Under the 2 mm aluminium skin of a stair carrier's load deck, cross ribs span the 500 mm between two welded steel rails, and the skin is bonded to their tops. The foot of a heavy cabinet may put 2.45 kN on the middle of any one rib. A battery passes below, so no rib may reach more than 48 mm under the skin; one rib also carries a cable on clips that snap into 6.5 mm holes underneath, 150 mm either side of the middle, and with eight to a machine the need is 2,400 a year.

Depth gives bending strength for the least mass, and 48 mm is available. I take rectangular tube, 20 wide, 40 high and 1.2 mm thick, in S355, sawn to 500 mm and welded at both ends.

Treated as freely supported, it carries 2,450 × 500 / 4 = 306 N m, and 306,000 / 1,363 = 225 MPa. The same tube only 30 mm high would reach about 344 MPa, too close to yield. The top, flat over 15 mm, gives the adhesive its bonding face.

Welding closes both ends, so the tube needs vents. The two clip holes serve for that, and every rib gets them, which keeps one part number. They lie 100 mm from the ends, where a load at mid-span causes only 40 per cent of the greatest bending.

The part in CadQuery (millimetres):

```python
"""Deck rib, drawn along z about its middle, with its underside toward -y."""

import cadquery as cq

RAIL_IN_Y = 250
RIB = (20, 40, 1.2)
RIB_CLIP_YS = (-150, 150)
CLIP_HOLE = 6.5


def tube(size, length):
    w, h, wall = size
    outer = cq.Workplane("XY").box(w, h, length).edges("|Z").fillet(2 * wall)
    inner = (
        cq.Workplane("XY")
        .box(w - 2 * wall, h - 2 * wall, length)
        .edges("|Z")
        .fillet(wall)
    )
    return outer.cut(inner)


size = RIB
length = 2 * RAIL_IN_Y
vents = RIB_CLIP_YS
d = CLIP_HOLE

holes = (
    cq.Workplane("XZ", origin=(0, -size[1] / 2, 0))
    .pushPoints([(0, z) for z in vents])
    .circle(d / 2)
    .extrude(-(size[2] + 1))
)

result = tube(size, length).cut(holes)
```
